A gas and control box on a cleanroom cart needs its bottom closed. Nitrogen may leak inside and must be able to get out downward.

Origin: middle of the box's back face; x toward the door, y across. Sizes are to outer faces.

- The walls are one folded 1.2 mm stainless sheet with 2.4 outer bend radii: half width 271 from x 0 to 78, then 315 to x 123, where the door opening lies.
- At the opening the side walls turn inward by 15. The door's foam gasket needs a flat face of that width along the bottom too.
- Cable glands M12 at (24, -115), (106, -283) and (89, 240); a gas outlet M14 at (100, 116).
- A bar that carries the door hinges ends on this part at the near side, so the part must take some of the door's 14 N m.
- Visible surfaces are polished, with no open seams.
- Yearly need: 300.

The walls are 1.2 mm stainless and the seams must be closed and polished over, so I make the floor from the same 304 sheet and weld it on. Laser cutting gives the stepped outline and all openings in one step.

The outline runs flush with the walls' outer faces, and its outward corners have the same 2.4 radius, so the seam can be polished without a step there. The two inward corners, at x 78, have a 1.2 radius, as the wall's outer face has there. If they were sharp, the wall would stand out by 0.5. At the door opening the sheet turns up in a 15 mm lip. It is 599.4 long and leaves 0.3 at each end to the side walls' lips, a gap small enough to weld shut. Together they give the gasket one flat frame. The fold also stiffens the edge next to the hinge bar.

Beyond the ends of the lip the flat sheet runs on to x 123 under both side lips, from 300 to 315 off the middle, with its corners rounded to 2.4. If it stopped where the fold begins, at x 120.6, a slit 1.2 wide and about 14 long would stay open at each front corner, because the inner face of the side walls' lips is at 121.8. The 0.3 gap at each end of the lip also parts the fold from this flat piece, and is welded shut there too.

Three 12.2 holes take the glands and one of 14.2 the outlet. For leaked gas I cut twelve slots, 24 x 3, at 8 pitch between the cable entries. That is about 840 mm² of opening, and each slot is only 3 wide.

The part in OpenSCAD (millimetres):

```openscad
// Box floor. x = 0 is the cart's middle, so the box's back face lies at x = 222.

$fn = 96;

CART_W = 600;
CART_D = 630;
GLAND_HOLE = 12.2;
BOX_T = 1.2;
BOX_BACK = 222;
BOX_STEP = CART_W / 2;
BOX_FRONT = 345;
BOX_NECK = 271;  // half width at the back; BOX_HALF is the one at the door
BOX_HALF = CART_D / 2;
BOX_LIP = 15;
ROW_X = 322;
EXHAUST_OUT = [ROW_X, 116];
EXHAUST_HOLE = 14.2;
FLOOR_GLANDS = [[246, -115], [328, -283], [311, 240]];  // seat switches, antenna, network
FLOOR_VENT = [24, 3];
FLOOR_VENT_PITCH = 8;
FLOOR_VENT_COUNT = 12;
eps = 0.01;

// Points of a quarter circle or other arc, from angle a to angle b.
function arc(centre, r, a, b, steps = $fn / 4) =
    [for (i = [0 : steps]) let (w = a + (b - a) * i / steps) centre + r * [cos(w), sin(w)]];

function both_sides(path) =
    concat(path, [for (i = [len(path) - 1 : -1 : 0]) [path[i][0], -path[i][1]]]);

// Sheet with its front lip: the outer face is z = 0, and the lip stands up.
module box_end() {
    r = 2 * BOX_T;  // outside radius of the bend and of the plan's outward corners
    tangent = BOX_FRONT - r;

    linear_extrude(BOX_T)
        polygon(both_sides(concat(
            // beside the front lip the sheet runs on under the side walls' lips
            [[tangent, BOX_HALF - BOX_LIP], [BOX_FRONT, BOX_HALF - BOX_LIP]],
            arc([tangent, BOX_HALF - r], r, 0, 90),
            arc([BOX_STEP + r, BOX_HALF - r], r, 90, 180),
            arc([BOX_STEP - BOX_T, BOX_NECK + BOX_T], BOX_T, 0, -90),  // inward corner, as the wall's
            arc([BOX_BACK + r, BOX_NECK - r], r, 90, 180)
        )));

    rotate([90, 0, 0])
        linear_extrude(2 * (BOX_HALF - BOX_LIP - 0.3), center = true)
            polygon(concat(
                [[BOX_STEP + 10, 0]],
                arc([tangent, r], r, -90, 0),
                [[BOX_FRONT, BOX_LIP], [BOX_FRONT - BOX_T, BOX_LIP]],
                arc([tangent, r], r - BOX_T, 0, -90),
                [[BOX_STEP + 10, BOX_T]]
            ));
}

module slot(size) {
    hull()
        for (side = [-1, 1])
            translate([side * (size[0] - size[1]) / 2, 0])
                circle(d = size[1]);
}

difference() {
    box_end();

    translate([0, 0, -eps])
        linear_extrude(BOX_T + 2 * eps) {
            for (p = FLOOR_GLANDS)
                translate(p)
                    circle(d = GLAND_HOLE);
            translate(EXHAUST_OUT)
                circle(d = EXHAUST_HOLE);
            // leaked nitrogen leaves here; the walls shed the heat, 10 K over the room
            for (i = [0 : FLOOR_VENT_COUNT - 1])
                translate([ROW_X, (i - (FLOOR_VENT_COUNT - 1) / 2) * FLOOR_VENT_PITCH])
                    slot(FLOOR_VENT);
        }
}
```
